Below the front doors of a wafer polisher in a clean room, two lift-off panels side by side cover the drives, and one person pulls either of them straight off for service. With heights from the floor and widths from the panel's own middle, each hides a frame that reaches from 110 to 920 mm, stays below the doors at 960 mm, clears a door catch (from 944 mm up, 5.8 mm proud of the frame's face, 148 to 278 mm from the panel's middle towards the midline), and fits between the cabinet's midline at 343 mm and a corner cover at 346 mm on the other side. The frame's face is 30 mm behind the panel's outer face and receives four shouldered pins, 220 mm to each side at 140 and 890 mm, of which the upper two carry the weight; a snap-in pull (body 118 × 72 mm, 22 mm deep) belongs at 777 mm on the middle line, two upright snap-in latches (24 × 72 mm, 20 mm deep) at 717 mm, 247 mm to each side, and the yearly need is 50.

One person has to lift this panel, so it is a thin sheet stiffened by its edges: 1.5 mm DC01, laser-cut and folded to a pan of 684 × 845 mm. It weighs 0.64 m² × 1.5 mm × 7.85 = 7.5 kg. Steel also lets the pins be welded to the back; powder coating follows the welding.

The side and bottom flanges are 24 mm deep and end 6 mm short of the frame. The panel therefore rests on the pins' shoulders, and its long edges need not be true to the frame. The bodies of pull and latches stay within that depth. The top flange, though, overlaps the door catch by 1 mm in height, and at 24 mm deep it would pass only 0.2 mm in front of it. That is less than a fold's usual error, so the flange could touch the catch before the shoulders bear. The top flange is therefore 23 mm deep, which leaves 1.2 mm.

The three openings are 0.4 mm larger than the bodies that snap into them. The pull is on the middle line, halfway between the latches, so that the panel comes off square and does not jam on its pins.

Left and right halves mirror each other, so the same panel fits both places.

The model, in build123d:

```python
"""Front panel, about the middle of its outer face, which is 522.5 mm above the floor; y points up and z outward."""

from build123d import *

WIDTH = 1480
SKIRT_Z = 100
WAIST_Z = 945
SKIN = 1.5
PAN_DEPTH = 24
TOP_FLANGE = 23  # less deep than the others, to clear the door catch
CORNER, SEAM, MEETING_GAP = 51, 4, 2
FRONT_HALF = WIDTH / 2 - CORNER - SEAM
FRONT_LEAF = FRONT_HALF - MEETING_GAP / 2
PANEL_Z = (SKIRT_Z, WAIST_Z)
PULL_BODY = (118, 72)
PANEL_PULL_Z = 777
LATCH_BODY = (24, 72)
LATCH_Z = 717
FRONT_LATCH_X = 247
CUT_PLAY = 0.4  # round snap-in hardware
SIDES = (-1, 1)
CUT = Mode.SUBTRACT


def mid(ends):
    return (ends[0] + ends[1]) / 2


def length(ends):
    return ends[1] - ends[0]


def about(middle, size):
    return (middle - size / 2, middle + size / 2)


def grown(sizes, by):
    return tuple(size + by for size in sizes)


def block(x, y, z, r=0, mode=Mode.ADD):
    """A rectangle with corner radius r, extruded along z. Each size is (from, to), or a width about 0."""
    x, y, z = (sorted(size) if isinstance(size, tuple) else about(0, size) for size in (x, y, z))
    with BuildSketch(Plane.XY.offset(z[0])) as outline:
        with Locations((mid(x), mid(y))):
            RectangleRounded(length(x), length(y), r) if r else Rectangle(length(x), length(y))
    extrude(outline.sketch, amount=length(z), mode=mode)


def folded(line, thick, z, plane=Plane.XY, radius=None):
    """Sheet bent along a line, the metal on its left, extruded along the plane's normal."""
    radius = radius or thick
    points = [Vector(p) for p in line]
    normals = [Vector(0, 0, 1).cross(b - a).normalized() * thick for a, b in zip(points, points[1:])]
    inner = [p + (a + b) / (1 + a.dot(b) / thick ** 2) for p, a, b in zip(points, [Vector(), *normals], [*normals, Vector()])]
    with BuildSketch(plane.offset(z[0])) as section:
        Polygon(*points, *reversed(inner), align=None)
        for k in range(1, len(points) - 1):
            outer_corner, inner_corner = (points[k], inner[k]) if normals[k - 1].cross(normals[k]).Z > 0 else (inner[k], points[k])
            fillet(section.vertices().sort_by_distance(outer_corner)[0], radius + thick)
            fillet(section.vertices().sort_by_distance(inner_corner)[0], radius)
    extrude(section.sketch, amount=length(z), dir=plane.z_dir)


def pan(wide, high, deep=PAN_DEPTH, lip=0):
    """A sheet with its face on z = 0 and four flanges folded back; lip turns the two upright ones outward."""
    for across, along, plane, out in ((wide / 2, high, Plane.XZ, lip), (high / 2, wide, Plane.YZ, 0)):
        half = [(across + out, SKIN - deep), (across, SKIN - deep), (across, 0)] if out else [(across, -deep), (across, 0)]
        folded(half + [(-u, v) for u, v in reversed(half)], SKIN, about(0, along - 4 * SKIN), plane)


def cut_out(size, at=(0, 0), r=0):
    block(about(at[0], size[0]), about(at[1], size[1]), (-SKIN, 0), r, CUT)


wide = FRONT_LEAF
latch_x = FRONT_LATCH_X

with BuildPart() as panel:
    pan(wide, length(PANEL_Z))
    block(wide, (length(PANEL_Z) / 2 - SKIN, length(PANEL_Z) / 2), (-PAN_DEPTH, -TOP_FLANGE), mode=CUT)
    cut_out(grown(PULL_BODY, CUT_PLAY), (0, PANEL_PULL_Z - mid(PANEL_Z)))
    for side in SIDES:
        cut_out(grown(LATCH_BODY, CUT_PLAY), (side * latch_x, LATCH_Z - mid(PANEL_Z)))

result = panel.part
```
